Under this mower's deck a belt takes power from the engine to a 1 kW generator. The engine's pulley has a pitch diameter of 100 mm and turns at 3,000 rpm; the generator wants 3,750 rpm and takes 3 N m.

Design the generator's pulley for a section A V-belt, 13 × 8 mm. Its shaft points down: 17 mm in diameter, with a 5 × 5 × 20 mm key, ending 27 mm below a shoulder. An M8 bolt with a 23 mm washer closes the end. The belt's middle must run 16 mm below the shoulder.

A sheet tray surrounds the drive, with walls 58 mm to each side of the axis and its floor 47 mm below the shoulder. Dust and clippings still get in. One per machine, 400 a year.

The speeds set the pitch diameter: 100 × 3,000 / 3,750 = 80 mm. For a section A belt at that size the groove has an included angle of 34°. I make it 13 mm wide at the rim and 12 mm deep, so the 8 mm belt wedges on its flanks and never touches the bottom. The rim is 86.6 mm across and clears the tray.

The pulley is 28 mm long, 1 mm more than the shaft, so the washer clamps the pulley against the shoulder and not the shaft's end. The groove's middle lies 12 mm from the lower face, which puts the belt 16 mm below the shoulder.

The rim is 21.5 mm wide; above it a 34 mm hub reaches up to the shoulder. Torque is small: 3 N m is 75 N at the belt.

It is turned from C45 bar, which resists dust on the flanks better than mild steel. The keyway is broached through, and the piece is blackened, so no paint builds up in the groove.

CAD program (build123d, mm):

```python
"""Generator pulley."""

import math
from build123d import *

def tan(degrees):
    return math.tan(math.radians(degrees))


PULLEY_L = 28
GROOVE_AT = 12
DRIVEN_PITCH_D = 80
BELT_W = 13
BELT_PITCH = 3.3
BELT_FLANK = 17
GROOVE_DEPTH = 12
GENERATOR_SHAFT_D = 17
GENERATOR_KEY = (5, 5, 20, 3, 2.3)  # DIN 6885
X, Y, Z = Vector(1, 0, 0), Vector(0, 1, 0), Vector(0, 0, 1)


def outline(*corners):
    """A polygon; a corner's third number is its radius."""
    with BuildSketch() as sketch:
        Polygon(*[c[:2] for c in corners], align=None)
        for corner in corners:
            if len(corner) > 2:
                fillet(sketch.vertices().sort_by_distance((*corner[:2], 0))[0], corner[2])
    return sketch.sketch


def window(length, width, radius=0):
    with BuildSketch() as sketch:
        RectangleRounded(length, width, radius) if radius else Rectangle(length, width)
    return sketch.sketch


def turned(*profile, at=(0, 0, 0), mode=Mode.ADD):
    """Revolves a profile of (radius, z) about an upright axis."""
    revolve(Plane(at, X, -Y) * outline(*profile), Axis(at, Z), mode=mode)


def prism(sketch, z0, z1, mode=Mode.ADD):
    extrude(Plane.XY.offset(z0) * sketch, amount=z1 - z0, dir=Z, mode=mode)


def block(x0, x1, y0, y1, z0, z1, radius=0, mode=Mode.ADD):
    prism(Pos((x0 + x1) / 2, (y0 + y1) / 2) * window(x1 - x0, y1 - y0, radius), z0, z1, mode)


def keyway(bore, key, z0, z1):
    block(0, bore / 2 + key[4], -key[0] / 2, key[0] / 2, z0, z1, mode=Mode.SUBTRACT)


def pulley_line(pitch_d, hub_d):
    """The outside of a one-groove pulley, from its rim's face at z = 0 to its hub's."""
    rim, half = pitch_d / 2 + BELT_PITCH, BELT_W / 2
    root = half - GROOVE_DEPTH * tan(BELT_FLANK)
    return [(rim - 0.5, 0), (rim, 0.5), (rim, GROOVE_AT - half), (rim - GROOVE_DEPTH, GROOVE_AT - root), (rim - GROOVE_DEPTH, GROOVE_AT + root), (rim, GROOVE_AT + half),
            (rim, 21), (rim - 0.5, 21.5), (hub_d / 2, 21.5), (hub_d / 2, PULLEY_L - 0.5), (hub_d / 2 - 0.5, PULLEY_L)]


def bore_line(d, top, bottom=0):
    """A bore with a lead-in at each end, from the top down."""
    return [(d / 2 + 0.5, top), (d / 2, top - 0.5), (d / 2, bottom + 0.5), (d / 2 + 0.5, bottom)]


DRIVEN_PULLEY = DRIVEN_PITCH_D, 34, GENERATOR_SHAFT_D, GENERATOR_KEY


def pulley(pitch_d, hub_d, bore, key):
    with BuildPart() as part:
        turned(*pulley_line(pitch_d, hub_d), *bore_line(bore, PULLEY_L))
        keyway(bore, key, 0, PULLEY_L)
    return part.part


result = pulley(*DRIVEN_PULLEY)
```
